A toothed belt pulls sideways on a motor shaft with 200 N, too far out for the motor's own bearings. I need a support for the shaft's free end: three per machine, 600 a year.

Take the shaft's axis as x = y = 0 and the floor that it rises through as z = 0. The belt leaves towards −y, centred at z = 9.5. The pulley's flanges are 23 mm in diameter and end at z = 18.4. The shaft is 8 mm in diameter and reaches at least z = 25.3. Use a 688 bearing (8 × 16 × 5 mm); about two thirds of the pull will reach it.

The floor has two M4 threads at x = ±5.5, y = 26. Walls stand at x = ±14.5, an end plate at y = 35 and a cover at z = 27. The shaft's position varies by a tenth or two from machine to machine, and the support must not force it. Dry, dusty indoor air.

The bearing must sit above the pulley while the screws stand beside it, which makes an upside-down L: a post behind the pulley and an arm over it. I mill it from a 6061 block in two set-ups.

The post starts at y = 13, 1.5 mm clear of the flanges, and is 19 mm deep. The arm runs from z = 19 to 25, which leaves 0.6 mm over the pulley and 2 mm under the cover. Its 15.99 mm seat holds the bearing by a light press, on a 1 mm lip around a 13 mm hole.

The bearing takes about 133 N at z = 22.5. That tips the post about its front edge with 133 × 22.5 = 3000 N mm. The screws, 13 mm behind that edge, carry 115 N each, which is little for M4. They are sunk to an 8 mm grip. Their 4.5 mm holes let the shaft set the bearing's place before the screws are tightened and the belt is drawn.

The model, in CadQuery:

```python
"""Pulley steady."""

import cadquery as cq

CLEARANCE = {2.5: 2.9, 3: 3.4, 4: 4.5, 5: 5.5, 6: 6.6, 8: 9}
COUNTERBORE = {3: 6.2, 4: 7.6, 5: 9.5, 6: 11}
BEARINGS = {688: (8, 10.6, 16, 5), 608: (8, 12.5, 22, 7)}  # bore, inner ring, outside, width
STEADY_HALF = 11
STEADY_POST_Y = (13, 32)
STEADY_ARM_Z = (19, 25)
STEADY_SCREW_X = 5.5
STEADY_SCREW_Y = 26
STEADY_GRIP = 8


def make_pulley_steady():
    """Carries the motor's shaft beyond the pulley, and takes two thirds of the belt's pull. It is tightened where the shaft sets it, before the belt is drawn."""
    outside, width = BEARINGS[688][2:]
    bottom, top = STEADY_ARM_Z
    front, rear = STEADY_POST_Y
    return (
        cq.Workplane("YZ")
        .polyline([
            (-STEADY_HALF, bottom),
            (front, bottom),
            (front, 0),
            (rear, 0),
            (rear, top),
            (-STEADY_HALF, top),
        ])
        .close()
        .extrude(STEADY_HALF, both=True)
        .edges("|Z and <Y").fillet(6)
        .edges("|Z and >Y").fillet(1)
        .faces(">Z").workplane(origin=(0, 0, 0))
        .cboreHole(13, outside - 0.01, width)
        .edges(cq.selectors.NearestToPointSelector((0, 0, top))).chamfer(0.3)
        .faces(">Z").workplane(origin=(0, 0, 0))
        .pushPoints([(-STEADY_SCREW_X, STEADY_SCREW_Y), (STEADY_SCREW_X, STEADY_SCREW_Y)])
        .cboreHole(CLEARANCE[4], COUNTERBORE[4], top - STEADY_GRIP)
    )


result = make_pulley_steady()
```
